The hub of an eight-arm drone has two decks 40 mm apart. This part is the top deck. Positions are from the hub's centre, x forward.

- Eight arm brackets, at 22.5 degrees and every 45 degrees on: three M3 screws each, 143.5 mm out, at 0 and 13.5 mm to either side.
- A latch turns on each middle screw. Its sprung 4 mm ball must click home 10.5 mm from that screw, straight inward and again 50 degrees anticlockwise.
- Two leg blocks at (0, ±117): four M3 each, on 24 x 27 mm.
- Spacers with M3 threads at (±76, ±67.5) and (±76, ±84.5).
- The arms' flat ends begin 150 mm out.
- Hands need a way at least 120 mm wide to the plugs inside, under a separate cover.
- Each bracket can push inward with 610 N.
- Dry outdoor use; 150 a year.

Everything that this deck does lies in one plane, so it is a flat plate. I rout it from 2 mm phenolic laminate, which needs no tooling at 150 a year.

The outline is an octagon with a flat 149.5 mm out at each arm, just short of the arm's end. That leaves 4.4 mm of laminate outside the bracket holes. Three screws share the 610 N: 610 / (3 x 3 x 2) = 34 MPa of bearing.

Between the arms, scallops of 45 mm radius cut the corners back to 135 mm. At the legs they stop at 140 mm, which leaves about 9 mm beyond the outer leg holes instead of 4.

The middle opening is an octagon 132 mm across its flats, with corners rounded to 6 mm. It gives the hand its way and stays well inside the spacer holes.

The ball's seats are plain 3 mm holes. A 4 mm ball sinks 0.7 mm into one and can't fall through. Screw holes are 3.2 mm.

CAD program (build123d, mm):

```python
"""Upper plate."""

from math import cos, radians, sin
from build123d import *

M3_CLOSE = 3.2
ARMS = 8
AZIMUTHS = [-67.5 + 360 / ARMS * k for k in range(ARMS)]  # the first four are the front arms
PLATE_T = 2
PLATE_APOTHEM = 149.5
SCALLOP_R, SCALLOP_AT, LEG_SCALLOP_AT, LOBE_R = 45, 180, 185, 6
WINDOW_R = 6
HATCH_OPENING = 66
PIVOT_R = 157
BRACKET_SCREW_X = -13.5
BRACKET_SCREW_Y = 13.5
LATCH_TURN = 50  # until it meets the heads of the plate screws
DETENT_R = 10.5
DETENT_SEAT_D = 3
LEG_Y = 117
MOUNT_SCREWS = (24, 27)
RAIL_Y = 76
HANGER_X = 76
HANGER_SCREWS = 17


def turned(x, y, angle):
    a = radians(angle)
    return x * cos(a) - y * sin(a), x * sin(a) + y * cos(a)


def pair(x, y):
    return [(x, -y), (x, y)]


def grid(width, depth, y=0):
    return [(u * width / 2, y + v * depth / 2) for u in (-1, 1) for v in (-1, 1)]


def at_each_arm(points):
    return [turned(PIVOT_R + x, y, azimuth) for azimuth in AZIMUTHS for x, y in points]


BRACKET_HOLES = pair(BRACKET_SCREW_X, BRACKET_SCREW_Y)
LEG_HOLES = grid(*MOUNT_SCREWS, y=-LEG_Y) + grid(*MOUNT_SCREWS, y=LEG_Y)
HATCH_HOLES = grid(2 * HANGER_X, 2 * RAIL_Y - HANGER_SCREWS)  # over the inner spacers, whose screws also hold the cover
HANGER_OUTER_HOLES = grid(2 * HANGER_X, 2 * RAIL_Y + HANGER_SCREWS)
SPACER_HOLES = HANGER_OUTER_HOLES + HATCH_HOLES
DETENT_HOLES = [(BRACKET_SCREW_X + x, y) for x, y in (turned(-DETENT_R, 0, angle) for angle in (0, LATCH_TURN))]


def hub_outline():
    with BuildSketch() as outline:
        RegularPolygon(PLATE_APOTHEM, ARMS, major_radius=False)
        with Locations(*[turned(LEG_SCALLOP_AT if angle % 180 == 90 else SCALLOP_AT, 0, angle) for angle in range(0, 360, 360 // ARMS)]):
            Circle(SCALLOP_R, mode=Mode.SUBTRACT)
        fillet(outline.vertices(), LOBE_R)
    return outline.sketch


with BuildPart() as plate:
    with BuildSketch():
        add(hub_outline())
        with BuildSketch(mode=Mode.SUBTRACT) as opening:
            RegularPolygon(HATCH_OPENING, ARMS, major_radius=False)
            fillet(opening.vertices(), WINDOW_R)
    extrude(amount=PLATE_T)
    with Locations(*at_each_arm([*BRACKET_HOLES, (BRACKET_SCREW_X, 0)]), *LEG_HOLES, *SPACER_HOLES):
        Hole(M3_CLOSE / 2)
    with Locations(*at_each_arm(DETENT_HOLES)):
        Hole(DETENT_SEAT_D / 2)

result = plate.part
```
